A robot's hip holds two servos, one behind the other, tied together by a plate on each side; this is one side's plate, and eight are needed a year. The datum lies on the turning axis of the front servo, which rolls the leg, midway between its tab faces (x toward the plate, y back, z along both bodies to their tails, mm): its flank lies at x 17.8, and its front tabs face forward at y −14.5 with M2.5 threads at x 15, z 8 and 30. The rear servo turns about a cross axis at y 43, z 0, has a tab face at x 14.5 with threads at y 28 and 58, z 8 and 30, and a 22 mm horn; a lever on that horn sweeps past at x 20.5. Each servo's gear case, 24 mm wide, stands 3.25 mm proud of its tab faces. Between them the two plates pass on 3.4 N m of pitching torque, 3.4 N m of roll torque and, in a hard landing, the leg's push of 90 N along z.

The two servos offer tab faces at right angles, at different depths, with little room outside. That calls for a milled piece; a folded sheet couldn't have both a thin flank and thick screw seats.

The plate is 1.7 mm thick, from the front servo's flank at 17.8 to 19.5, which leaves 1 mm to the swinging lever. A lug, 3.8 mm thick, turns in over the front servo's tabs. Two rails, 5.6 mm wide, stand 3.3 mm inward to reach the rear servo's tabs. Counterbores 1.2 mm deep leave 3.8 mm under the screw heads, the same grip as in the lug, so one screw length serves both.

Windows lighten it. Beside the front one, strips of 7 and 6 mm remain. Half of the pitching torque, 1.7 N m, is 72 N in each strip, or 7 MPa in the narrower one. A landing asks more: its 90 N, 39.5 mm behind the window's middle, can raise the torque on both plates to 7.0 N m, and this stress to 15 MPa. One plate also takes 45 N of the push, and 91 N from the roll torque over the 37.3 mm between the plates. Half of these 136 N, at half of the window's 25 mm, bends the narrower strip with 83 MPa. Together that is 98 MPa, a good third of the yield strength of 6061-T6. An arc of 11.6 mm radius clears the horn.

CAD program (CadQuery, mm):

```python
"""Hip cheek."""

import cadquery as cq

M25_CLEAR = 2.7
SERVO_W = 35.6
CORE_W = 24
TAB_FACE = 14.5
TAB_START = 4
TAB_X, TAB_NEAR, TAB_FAR = 15, 8, 30  # M2.5 nuts in the side tabs
CORE_GAP = 0.2  # round the gear case, in every bracket
WINDOW_W = CORE_W + 2 * CORE_GAP
HORN_D = 22
SIDE_HOLES = [(s * TAB_X, -y) for y in (TAB_NEAR, TAB_FAR) for s in (-1, 1)]
BLOCK_PITCH = 43  # from the roll servo to the servo behind it
BLOCK_FACE = 19.5  # outer face of the plate
CASE_GRIP = 3.8  # under the heads of the screws into the servos

CHEEK_FRONT, CHEEK_BACK, CHEEK_TOP = -TAB_FACE - CASE_GRIP, BLOCK_PITCH + 19, TAB_FAR + 4


def between(x0, x1, y0, y1, z0, z1):
    return cq.Workplane("XY", origin=(x0, y0, z0)).box(x1 - x0, y1 - y0, z1 - z0, centered=False)


def make_hip_cheek():
    """Side plate of a block of two standing servos: a lug on the front tabs of the roll servo, two rails on the tabs of the one behind."""
    inner = SERVO_W / 2

    # flank, lug and rails
    part = between(inner, BLOCK_FACE, CHEEK_FRONT, CHEEK_BACK, TAB_START, CHEEK_TOP).edges("|X and >Y").fillet(3)
    part = part.cut(between(inner, BLOCK_FACE, -9, 16, 11, 28).edges("|X").fillet(3))
    part = part.cut(between(inner, BLOCK_FACE, BLOCK_PITCH - 8, BLOCK_PITCH + 8, 16, 29).edges("|X").fillet(3))
    part = part.cut(
        cq.Workplane("YZ", origin=(inner, BLOCK_PITCH, 0)).circle(HORN_D / 2 + 0.6).extrude(BLOCK_FACE - inner)
    )
    part = part.union(between(WINDOW_W / 2, inner, CHEEK_FRONT, -TAB_FACE, TAB_START, CHEEK_TOP))
    part = part.edges("|X").edges("<Y").edges(">Z").fillet(1.5)  # the lug's front corner at z 34

    rail_w = 2 * TAB_X - WINDOW_W
    rails = (
        cq.Workplane("YZ", origin=(TAB_FACE, 0, 0))
        .pushPoints([(BLOCK_PITCH + s * TAB_X, (TAB_NEAR + TAB_FAR) / 2) for s in (-1, 1)])
        .slot2D(TAB_FAR - TAB_NEAR + rail_w, rail_w, 90)
        .extrude(inner - TAB_FACE)
    )
    part = part.union(rails)

    part = (
        part.copyWorkplane(cq.Workplane("YZ", origin=(BLOCK_FACE, 0, 0)))
        .pushPoints([(BLOCK_PITCH + x, -y) for x, y in SIDE_HOLES])
        .cboreHole(M25_CLEAR, 5, BLOCK_FACE - TAB_FACE - CASE_GRIP)
    )
    return (
        part.copyWorkplane(cq.Workplane("XZ", origin=(0, CHEEK_FRONT, 0)))
        .pushPoints([(TAB_X, TAB_NEAR), (TAB_X, TAB_FAR)])
        .hole(M25_CLEAR, CASE_GRIP)
    )


result = make_hip_cheek()
```
